- Links a jump spring to the foot of a toy car, and guides the foot.
- Datum: the face that the spring pushes on, distances toward the foot, with the foot out.
- Spring: 9 mm outside, 7 mm inside, 48 N when wound; it works in a greased cylinder of 9.8 mm bore.
- Buffer ring: 6.2 mm bore, 9.2 mm outside, from 2.5 to 10.5 mm. It stops the rod, with about 650 N if the car fires in the air.
- Guide: 6.25 mm bore, from 10.5 to 17 mm.
- Foot: a socket of about 6.2 mm bore from 50 to 57 mm, crossed at 53.5 mm by a 2 mm tapping screw.
- Stroke: 32 mm back into the cylinder, about 5,000 times.
- Its mass is thrown with the foot, so keep it light.
- 200,000 a year, two in each car.

A solid 6 mm plastic bar would sink and warp as it cools. I give the rod a cross section of two 1.9 mm webs inside a 6 mm circle. It still fills the guide at four edges, cools evenly and weighs about a third less.

The section is smallest at the foot's screw, some 17 mm², so a shot in the air pulls it there with 650 / 17 = 38 MPa. Glass-filled PA6 carries that. The mould parts along the axis and is gated at the piston, so the fibres lie along the pull.

The piston is a 2.5 mm thick disc, 9.3 mm across. It takes the spring on one side and the buffer on the other, with 0.25 mm clearance all round in the cylinder. At the foot's end a 4.2 mm round boss fills the cross, with a pilot hole from each side for the screw. The tip has a 0.5 mm chamfer to enter the socket.

The model, in OpenSCAD:

```openscad
/* Guide rod. Piston and rod run in grease.
The rod points along +Y, with its axis at x = 0, z = -4. The face that the spring pushes on, the brief's datum, is at y = 32. */

$fn = 96;

DRAFT = 1;
PIN_DRAFT = 0.6;
LARGE_PILOT = 1.6;
LARGE_BOSS = 4;
ROD_Z = -4;
ROD_D = 6;
ROD_WEB = 1.9;
ROD_CHAMFER = 0.5;
SLIDE_PLAY = 0.25;
CYLINDER_D = 9.8;
SPRING_FITTED = 55.5;
SPRING_SEAT = -23.5;
PISTON_Y = SPRING_SEAT + SPRING_FITTED;
PISTON_T = 2.5;
FOOT_Y = 82;
SOCKET_DEPTH = 7;
eps = 0.01;

ROD_END = FOOT_Y + SOCKET_DEPTH;
ROD_SCREW_Y = FOOT_Y + SOCKET_DEPTH / 2;
start = PISTON_Y + 1;

function slope(height, draft = DRAFT) = abs(height) * tan(draft);

// A round bar along +Y, its far end chamfered.
module bar(d, y0, y1, chamfer) {
    translate([0, y0, 0])
        rotate([-90, 0, 0])
            rotate_extrude()
                polygon([
                    [0, 0],
                    [d / 2, 0],
                    [d / 2, y1 - y0 - chamfer],
                    [d / 2 - chamfer, y1 - y0],
                    [0, y1 - y0]
                ]);
}

// Two crossed webs along the rod.
module webs() {
    translate([0, start - eps, 0])
        rotate([-90, 0, 0])
            linear_extrude(ROD_END - start + 2 * eps) {
                square([2 * ROD_D, ROD_WEB], center = true);
                square([ROD_WEB, 2 * ROD_D], center = true);
            }
}

// A cylinder along the slide, its ends drafted up and down from the axis.
module piston(d, y0, y1) {
    lean = slope(d);
    intersection() {
        translate([0, y0 - 1, 0])
            rotate([-90, 0, 0])
                cylinder(d = d, h = y1 - y0 + 2);
        rotate([90, 0, 90])
            linear_extrude(2 * d, center = true)
                polygon([
                    [y0, 0],
                    [y0 + lean, -d],
                    [y1 - lean, -d],
                    [y1, 0],
                    [y1 - lean, d],
                    [y0 + lean, d]
                ]);
    }
}

// A screw hole through the rod that narrows toward the axis from both sides.
module pilot(d) {
    h = ROD_D / 2 + eps;
    mouth = d / 2 + slope(eps, PIN_DRAFT);
    waist = d / 2 - slope(ROD_D / 2, PIN_DRAFT);
    rotate_extrude()
        polygon([[0, -h], [mouth, -h], [waist, 0], [mouth, h], [0, h]]);
}

translate([0, 0, ROD_Z])
    difference() {
        union() {
            intersection() {
                union() {
                    webs();
                    translate([0, ROD_SCREW_Y, 0])
                        cylinder(d = LARGE_BOSS + 0.2, h = 2 * ROD_D, center = true);
                }
                bar(ROD_D, start, ROD_END, ROD_CHAMFER);
            }
            piston(CYLINDER_D - 2 * SLIDE_PLAY, PISTON_Y, PISTON_Y + PISTON_T);
        }
        translate([0, ROD_SCREW_Y, 0])
            pilot(LARGE_PILOT);
    }
```
